Two of these plates, face to face, hold three gears 5.4 mm thick and carry four legs of a toy walker; one plate must serve all four places in the robot, 400,000 a year. From the middle gear's axis and the plane midway between the plates, that gear's 6 mm hub turns at (0, 0), crank gears turn on 16.6 mm rings at (±18, 0), and 3 mm thick links with a keyed hole (3.8 mm, slot 6 × 2 mm) hang at (±16, 16) and swing from 27 to 67° above the outward horizontal. Pegs of 5 mm enter 4.6 mm deep at (±34, -10) from 8.8 mm off the plane, body pins of 3.8 × 3.6 mm enter at (±8, 13.5) from the same height, a strut's 3 mm prongs snap in from below at (±8.3, -13.4), and a blocked leg loads a pivot with 15 N.

One plate can face its own twin if whatever stands out on the left meets a recess on the right. So it has two dowels and two ribbed sockets, placed crosswise, and four spacers 3 mm high. A closed pair leaves 6 mm for the 5.4 mm gears.

The plate is 2 mm thick in ABS, sunk by 0.7 mm between ribs. The crank gears run in 16.9 mm windows, so they need no axles in the way of the links.

The upper links lock on moulded 3.6 mm studs with two lugs. The lugs stand at 110°, which is 43° beyond the working swing, so a link comes off only when it is turned there on purpose. With 15 N at 1.7 mm the stud stays under 10 MPa. Core pins through small windows form the undersides of the lugs, so the mould needs no slides.

Each strut notch has a 0.35 mm lip on its inner side, and room on the outer side for the prong to spring past.

The model, in build123d:

```python
"""Side plate. z = 0 is the case's mid-plane. Two dowels meet two sockets of the same plate turned face to face."""

import math
from build123d import *

DRAFT, FIT_DRAFT = 1, 0.6  # on bosses, spacers and vents; on studs, dowels and sockets
PLAY = 0.2  # running clearance, on a diameter or between two faces
PIN_PLAY = 0.1
PIN_CRUSH = 0.16
LEAD_IN = 0.3
CRANK_X = 18
UPPER_PIVOT, LOWER_PIVOT = (16, 16), (34, -10)
HUB_T = 3
EDGE_R = 0.5
HUB_D = 8.4
BOSS_D = 8
STUD_D, LUG_W, LUG_REACH, LUG_T, DIMPLE_D = 3.6, 1.6, 2.8, 1.6, 1.4
STUD_NECK = HUB_T + 2 * PLAY
PIVOT_KEY = 110
PLATE_IN = 3
PLATE_OUT = 5
PLATE_FOOT, PLATE_FLANK, PLATE_HORN, PLATE_SADDLE = (40.5, -16), (31, 9), (17, 23), (0, 18.4)
PLATE_FOOT_R, PLATE_HORN_R, RIM_W, POCKET_DEPTH = 5, 3, 1.6, 0.7
POST, NOTCH = (8, 13.5), (8.3, -13.4)
PAD_TOP = 5.6
INNER_LAYER = PAD_TOP + PLAY + HUB_T / 2
SOCKET_TOP = INNER_LAYER + HUB_T / 2
SOCKET_D, PEG_BOSS_D, VENT_D = 7, 7.4, 1.8
SPACER_D, DOWEL_D, DOWEL_LENGTH = 6.4, 3.8, 3  # between the plates
RING_D = 16.6
CENTRE_HUB_D = 6
CENTRE_RING_D = 8.6
PEG_D = 5
PEG_DEPTH = 4.6
POST_PIN = 3.6
BRACE_D = 3
NOTCH_D = 3.1
NOTCH_CATCH = 0.3
BASE = (Align.CENTER, Align.CENTER, Align.MIN)


def both_sides(point):
    return [(side * point[0], point[1]) for side in (-1, 1)]


def lean(height, angle=DRAFT):
    """How far a drafted wall leans over this height."""
    return height * math.tan(math.radians(angle))


def drafted(diameter, height, angle=DRAFT):
    """Foot radius, top radius and height of a boss with draft."""
    return diameter / 2, diameter / 2 - lean(height, angle), height


def crush_rib(pin, depth):
    """One rib on +y of a socket: it rises from the wall under the lead-in, and follows the pin's draft."""
    crest = (pin - PIN_CRUSH) / 2
    with BuildPart() as rib:
        for z, radius in ((LEAD_IN, pin / 2 + PIN_PLAY), (2 * LEAD_IN, crest), (depth, crest)):
            with BuildSketch(Plane.XY.offset(-z)):
                with Locations((0, radius - lean(z, FIT_DRAFT) + LEAD_IN)):
                    RegularPolygon(LEAD_IN, 3, rotation=-90)
        loft(ruled=True)
    return rib.part


def socket(pin, depth):
    """What the socket for this pin takes away below z = 0: a lead-in and a drafted bore, less three crush ribs."""
    r = (pin + PIN_PLAY) / 2
    with BuildPart() as bore:
        with BuildSketch(Plane.XZ):
            Polygon((0, -depth), (r - lean(depth, FIT_DRAFT), -depth), (r - lean(LEAD_IN, FIT_DRAFT), -LEAD_IN), (r + LEAD_IN, 0), (0, 0), align=None)
        revolve(axis=Axis.Z)
        with PolarLocations(0, 3):
            add(crush_rib(pin, depth), mode=Mode.SUBTRACT)
    return bore.part


def push_pin(diameter, length):
    """Drafted pin up from z = 0, with a lead-in."""
    with BuildPart() as pin:
        Cone(*drafted(diameter, length, FIT_DRAFT), align=BASE)
        chamfer(pin.edges().group_by(Axis.Z)[-1], LEAD_IN)
    return pin.part


def core_hole(diameter, depth):
    """What a drafted core pin takes away below z = 0."""
    with BuildPart() as bore:
        Cone(*drafted(diameter, depth), align=BASE, rotation=(180, 0, 0))
    return bore.part


def lug_windows():
    """The two openings under a stud's lugs, through which the mould forms their undersides."""
    inner, outer = math.sqrt(STUD_D**2 - LUG_W**2) / 2 - 0.1, LUG_REACH + 0.05
    depth = STUD_NECK + HUB_T
    with BuildPart() as windows:
        with BuildSketch(Plane.XY.offset(-HUB_T)):
            with Locations(*both_sides(((inner + outer) / 2, 0))):
                Rectangle(outer - inner + 2 * lean(depth, FIT_DRAFT), LUG_W + 0.1 + 2 * lean(depth, FIT_DRAFT))
        extrude(amount=depth, taper=FIT_DRAFT)
    return windows.part


def stud():
    """Twist-lock stud on z = 0, lugs along x."""
    with BuildPart() as part:
        with BuildSketch(Plane.XY.offset(STUD_NECK)):
            SlotOverall(2 * LUG_REACH, LUG_W)
        extrude(amount=LUG_T - LEAD_IN, taper=3 * DRAFT)
        Cone(*drafted(STUD_D, STUD_NECK + LUG_T, FIT_DRAFT), align=BASE)
        chamfer(part.faces().sort_by(Axis.Z)[-1].edges(), 0.2)
        with Locations((0, 0, STUD_NECK + LUG_T)):
            add(core_hole(DIMPLE_D, LUG_T), mode=Mode.SUBTRACT)
    return part.part


def rounded_slab(outline, thickness, radius=EDGE_R):
    """A flat piece about z = 0 with both rims rounded."""
    with BuildPart() as slab:
        extrude(outline, thickness / 2, both=True, dir=(0, 0, 1))
        fillet(slab.faces().filter_by(Plane.XY).edges(), radius)
    return slab.part


def plate_outline(inset=0):
    corners = zip((PLATE_FOOT, PLATE_FLANK, PLATE_HORN, PLATE_SADDLE), ((1.1, -1), (0.8, 0.6), (0.2, 1.1), (0, 1)))
    (foot_l, foot_r), (flank_l, flank_r), (horn_l, horn_r), (saddle, _) = (both_sides((x - inset * u, z - inset * v)) for (x, z), (u, v) in corners)
    with BuildSketch() as outline:
        with BuildLine():
            Line(foot_l, foot_r)
            ThreePointArc(foot_r, flank_r, horn_r)
            ThreePointArc(horn_r, saddle, horn_l)
            ThreePointArc(horn_l, flank_l, foot_l)
        make_face()
        fillet(outline.vertices().group_by(Axis.Y)[0], PLATE_FOOT_R)
        fillet(outline.vertices().group_by(Axis.Y)[-1], PLATE_HORN_R)
    return outline.sketch


def plate_pockets():
    """The sunk fields between a plate's rim, window rings, pads and ribs."""
    with BuildSketch() as fields:
        add(plate_outline(RIM_W))
        for places, radius in ((both_sides((CRANK_X, 0)), RING_D / 2 + 2), ([(0, 0)], CENTRE_RING_D / 2 + EDGE_R), (both_sides(POST), SOCKET_D / 2 + RIM_W),
                               (both_sides(UPPER_PIVOT), HUB_D / 2 + 2.5), (both_sides(LOWER_PIVOT), PEG_BOSS_D / 2 + 2), (both_sides(NOTCH), BRACE_D / 2 + RIM_W)):
            with Locations(*places):
                Circle(radius, mode=Mode.SUBTRACT)
        Rectangle(2 * CRANK_X, RIM_W, mode=Mode.SUBTRACT)
        for side in (-1, 1):
            for x, z in (NOTCH, POST, LOWER_PIVOT):
                with Locations((side * (x + CRANK_X) / 2, z / 2)):
                    Rectangle(math.hypot(x - CRANK_X, z), RIM_W, rotation=math.degrees(math.atan2(z, side * (x - CRANK_X))), mode=Mode.SUBTRACT)
    return [face for face in fields.faces() if face.area > 10]


def pivot_studs():
    """Where a plate's two upper pivots stand, each turned to its key angle."""
    return [Location((side * UPPER_PIVOT[0], UPPER_PIVOT[1], 0), side * PIVOT_KEY) for side in (-1, 1)]


(post_socket, post_dowel), (foot_dowel, foot_socket) = ([Location((*at, 0), (180, 0, 0)) for at in both_sides(place)] for place in (POST, LOWER_PIVOT))
spacers = both_sides(POST) + both_sides(LOWER_PIVOT)
with BuildPart() as plate:
    with Locations((0, 0, (PLATE_IN + PLATE_OUT) / 2)):
        add(rounded_slab(plate_outline(), PLATE_OUT - PLATE_IN))
    for field in plate_pockets():
        extrude(field.moved(Pos(Z=PLATE_OUT)), POCKET_DEPTH, dir=(0, 0, -1), mode=Mode.SUBTRACT)
    for place, diameter in ((POST, SOCKET_D), (LOWER_PIVOT, PEG_BOSS_D)):
        with Locations(*[(*at, PLATE_OUT) for at in both_sides(place)]):
            Cone(*drafted(diameter, SOCKET_TOP - PLATE_OUT), align=BASE)
    with Locations(*[(*at, PLATE_OUT) for at in both_sides(UPPER_PIVOT)]):
        Cylinder(BOSS_D / 2, PAD_TOP - PLATE_OUT, align=BASE)
    with Locations((0, 0, PLATE_OUT)):
        Cylinder(CENTRE_RING_D / 2, PAD_TOP - PLATE_OUT, align=BASE)
    with Locations(*[(*at, PLATE_IN) for at in spacers]):
        Cone(*drafted(SPACER_D, PLATE_IN), align=BASE, rotation=(180, 0, 0))
    with Locations(post_dowel, foot_dowel):
        add(push_pin(DOWEL_D, DOWEL_LENGTH))
    # Gear windows, centre bearing, and brace notches with a lip on the inner side and room on the outer for the prong to spring past it
    with BuildSketch():
        with Locations(*both_sides((CRANK_X, 0))):
            Circle(RING_D / 2 + PLAY * 0.75)
        Circle((CENTRE_HUB_D + PLAY) / 2)
        with Locations(*both_sides(NOTCH)):
            Circle(NOTCH_D / 2)
        with Locations(*both_sides((NOTCH[0] + NOTCH_CATCH + (NOTCH_D - BRACE_D) / 2, NOTCH[1]))):
            Circle(NOTCH_D / 2)
            Rectangle(NOTCH_D, 2 * BRACE_D, align=(Align.CENTER, Align.MAX))
        with Locations(*both_sides((NOTCH[0], PLATE_FOOT[1]))):
            Rectangle(BRACE_D, BRACE_D, rotation=45)
    extrude(amount=PAD_TOP, mode=Mode.SUBTRACT)
    # Sockets for the body's posts, the pegs and the other plate's dowels
    with Locations(*[(*at, SOCKET_TOP) for at in both_sides(POST)]):
        add(socket(DOWEL_D, POST_PIN + PLAY), mode=Mode.SUBTRACT)
    with Locations(*[(*at, SOCKET_TOP) for at in both_sides(LOWER_PIVOT)]):
        add(socket(PEG_D - 2 * lean(STUD_NECK, FIT_DRAFT), PEG_DEPTH), mode=Mode.SUBTRACT)
    with Locations(*[(*at, PLATE_OUT + PLAY) for at in spacers]):
        add(core_hole(VENT_D, PLATE_OUT - 1), mode=Mode.SUBTRACT)
    with Locations(post_socket, foot_socket):
        add(socket(DOWEL_D, DOWEL_LENGTH + PLAY), mode=Mode.SUBTRACT)
    with Locations(*[Pos(Z=PAD_TOP) * at for at in pivot_studs()]):
        add(stud())
        add(lug_windows(), mode=Mode.SUBTRACT)

result = plate.part
```
